During assembly a prism in the right half of a microscope's binocular is aligned through a window. This part then closes the window for good against dust and light, and completes the housing's outer shape.

Datum: the hinge axis, z along it toward the eyes, x outward, y up, millimetres. The cover's seat is the plane y = -20.5, from z 47 to a shoulder at z 118. The window in it spans x 35 to 51 and z 62 to 82, with corners of 3, and is clear for 8.5 mm upward.

The housing's outline runs through (0, 0), (33.4, -28) rounded 14, (58, -28) rounded 16, and (69, -7). At the rear it is bevelled by a plane through (31.4, -26.4, 47) whose outward normal is (0.487, -0.409, -0.772). The cover's outside must be flush with both.

No load beyond a hand folding the binocular. The housing is painted white. 200 a year.

Outside, the shape is given: a piece up to 7.5 mm thick that carries the housing's curves and bevel on. Milling those for a small cover would take several set-ups. Sintered PA12 gives them at once, needs no tool for 200 a year and takes the same paint.

The cover is bonded to its flat seat, so there are no screw heads in the hand. A plug 3 mm high enters the window with 0.2 mm of play all round. It puts the cover in place while the glue sets, and light that got past the glue would still have to turn a corner to get in. The plug stays 5.5 mm short of the window's inner end and can't touch an aligned prism.

On the hinge side the slanted outline would meet the seat in a knife edge at x 24.4. I end the cover at x 25.5, on a land of about 0.9 mm, which prints and paints without breaking. At the front a gap of 0.4 mm to the shoulder takes up paint and printing tolerance.

CAD program (build123d, mm):

```python
"""Prism cover."""

from math import radians, tan
from build123d import *

HERE = Location()


def lift(z):
    return Pos(0, 0, z)


EYE_HALF, FOLD = 43, 50
BINO_REAR = 47
CROSS_BEAMS = (108, 68)
BINO_SECTION = [(0, 0), (28 * tan(radians(FOLD)), -28, 14), (58, -28, 16), (69, -7, 24), (69, 26, 25), (36, 26, 20), (0, 17)]
BINO_BEVEL = Rot(0, 0, -40) * Pos(41, 0, BINO_REAR) * Rot(0, 140.5, 0)  # the housing's rear bevel; it clears the lid of the microscope's illuminator when the binocular is folded
PRISM_COVER_SEAT, PRISM_COVER_END = -20.5, 118
PRISM_WINDOW = (EYE_HALF - 8, EYE_HALF + 8, CROSS_BEAMS[1] - 6, CROSS_BEAMS[1] + 14, 3)  # the side prism is aligned through it


def outline(*corners):
    """A polygon through (u, v); a third number rounds that corner."""
    with BuildSketch() as sketch:
        with BuildLine():
            Polyline(*[corner[:2] for corner in corners], close=True)
        make_face()
        for corner in corners:
            if len(corner) == 3:
                fillet(sketch.vertices().sort_by_distance((*corner[:2], 0))[0], corner[2])
    return sketch.sketch


def rect(u0, u1, v0, v1, radius=0):
    with BuildSketch() as sketch:
        with Locations(((u0 + u1) / 2, (v0 + v1) / 2)):
            Rectangle(abs(u1 - u0), abs(v1 - v0))
        if radius:
            fillet(sketch.vertices(), radius)
    return sketch.sketch


def along_z(sketch, z0, z1, mode=Mode.ADD, at=HERE):
    """Extrudes a sketch in (x, y)."""
    extrude(at * lift(min(z0, z1)) * sketch, abs(z1 - z0), dir=Plane(at).z_dir, mode=mode)


def along_y(sketch, y0, y1, mode=Mode.ADD, at=HERE):
    """Extrudes a sketch in (x, z)."""
    along_z(sketch, -y0, -y1, mode, at * Plane.XZ.location)


def bino_section():
    """The right prism housing across its axis; the halves meet above when flat, and below when folded."""
    return outline(*BINO_SECTION)


with BuildPart() as cover:
    along_z(bino_section() & rect(25.5, 2 * EYE_HALF, -40, PRISM_COVER_SEAT), BINO_REAR, PRISM_COVER_END - 0.4)
    split(bisect_by=Plane(BINO_BEVEL), keep=Keep.BOTTOM)
    along_y(offset(rect(*PRISM_WINDOW), -0.2, mode=Mode.PRIVATE), PRISM_COVER_SEAT, PRISM_COVER_SEAT + 3)

result = cover.part
```
